- Joins a lifter's tilt hinge to its turning frame; 60 a year.
- Datum: turning axis and the plate's front face.
- Front: slewing bearing, inner ring 310 bore, eight M10 at radius 175, at ±22° and ±38° from horizontal. Its outer ring turns, with eight M8 socket screws at radius 208, tightened from behind.
- Hinge shaft: 68 up, 13 in front, 228 long, in two 12.7 mm lugs welded on at 101 to 114 each side. Fixed mast lugs, 80 to 99 each side, reach 100 behind the shaft when the plate has tilted 90°.
- Back: gear motor, 282 from the axis, 15° off straight down; 50 pilot, four M8 on a 56 square. Its pinion meshes with a ring on the bearing. Guard, in front: two M5, 104 apart.
- Back: welded lever bar, 99 down, 66 to 186 sideways; 7.8 kN.
- Rotary union: 50 body, 6 mm anti-turn pin at radius 14.
- Two 10 mm hoses and a 7 mm lead pass through.

Bearing and motor both locate on this plate, so it sets the gears' centre distance. I laser-cut it from 12.7 mm S355, weld on lugs and lever, and only then mill the bearing seat and motor pilot in one set-up, because welding moves both. The seat is faced 1.5 mm deep and leaves a register of 309.9 mm that centres the bearing's bore.

The disc is 424 mm across, with a tab for motor and guard. A window up to 304 mm wide, from 65 mm below the axis to 113 above, clears the shaft and lets the mast lugs through. With the plate flat, they stop 33 mm short of its edge.

A tongue hangs from the window's top to the axis. The union's 6 mm pin sits there in an 11 mm hole, so its body floats but cannot spin. The disc's rim covers the outer ring's screws, so one notch lets a key reach each as the frame is turned. Separate round holes pass the hoses and the lead.

The part in OpenSCAD (millimetres):

```openscad
// Tilt plate.

$fn = 360;
eps = 0.01;

T12 = 12.7;
T19 = 19.05;
MODULE = 3;
RING_TEETH = 168;
PINION_TEETH = 20;
CENTRES = MODULE * (RING_TEETH + PINION_TEETH) / 2;
MOTOR_ANGLE = 15;
MOTOR_BOLTS = 56;
MOTOR_PILOT = 50;
GUARD_W = 80;
GUARD_FOOT = 20;
GUARD_FEET = 104;
GUARD_SCREWS = [for (s = [-1, 1]) [s * GUARD_FEET / 2, 0]];
BEARING_BORE = 310;
SEAT = 1.5;
SEAT_D = 437;
SEAT_PLAY = 0.1;
RING_SCREW_R = 208;
BEARING_BOLTS = [for (s = [1, -1], a = [-38, -22, 22, 38]) [s * 175 * cos(a), 175 * sin(a)]];
HEAD_D = 424;
WINDOW_D = 304;
WINDOW_LOW = -65;
WINDOW_TOP = 113;
HOSE_HOLE = [27, 134];
HOSE_HOLE_D = 26;
CABLE_HOLE = [-41, -136];
CABLE_HOLE_D = 16;
UNION_D = 50;
UNION_PIN_R = 14;
UNION_HOLE = 11;
LUG_Y = 80;
BUSH_FLANGE = 2;
HEAD_LUG_Y = LUG_Y + T19 + BUSH_FLANGE + 0.45;
SHAFT_LONG = 2 * (HEAD_LUG_Y + T12);

module motor_spot() {
    rotate(-MOTOR_ANGLE) translate([0, -CENTRES]) children();
}

module make_ring(bore, d, high) {
    linear_extrude(high) difference() {
        circle(d = d);
        circle(d = bore);
    }
}

// a tongue is the rotary union's torque arm
module tongue() {
    polygon([[-15, 0], [15, 0], [55, WINDOW_TOP], [20, WINDOW_TOP]]);
}

module window() {
    difference() {
        union() {
            intersection() {
                circle(d = WINDOW_D);
                translate([-WINDOW_D / 2, WINDOW_LOW])
                    square([WINDOW_D, WINDOW_TOP - WINDOW_LOW]);
            }
            translate([-(SHAFT_LONG + 12) / 2, 0])
                square([SHAFT_LONG + 12, WINDOW_TOP]);
        }
        circle(d = UNION_D);
        tongue();
    }
}

module motor_foot() {
    motor_spot() translate([0, 30])
        offset(r = 12) offset(delta = -12)
            square([GUARD_W + 2 * GUARD_FOOT, MOTOR_BOLTS + 90], center = true);
}

module motor_holes() {
    motor_spot() {
        circle(d = MOTOR_PILOT);
        for (x = [-1, 1], y = [-1, 1])
            translate([x, y] * MOTOR_BOLTS / 2) circle(d = 9);
        for (p = GUARD_SCREWS) translate(p) circle(d = 5);
    }
}

module head_holes() {
    for (p = BEARING_BOLTS) translate(p) circle(d = 10);
    translate([UNION_PIN_R, 0]) circle(d = UNION_HOLE);
    // a key reaches each ring screw here as the frame is turned
    translate([RING_SCREW_R + 8, 0]) hull()
        for (x = [-8, 8]) translate([x, 0]) circle(d = 16);
    translate(HOSE_HOLE) circle(d = HOSE_HOLE_D);
    translate(CABLE_HOLE) circle(d = CABLE_HOLE_D);
}

difference() {
    linear_extrude(T12) difference() {
        union() {
            circle(d = HEAD_D);
            motor_foot();
        }
        window();
        motor_holes();
        head_holes();
    }
    translate([0, 0, -eps])
        make_ring(BEARING_BORE - SEAT_PLAY, SEAT_D, SEAT + eps);
}
```
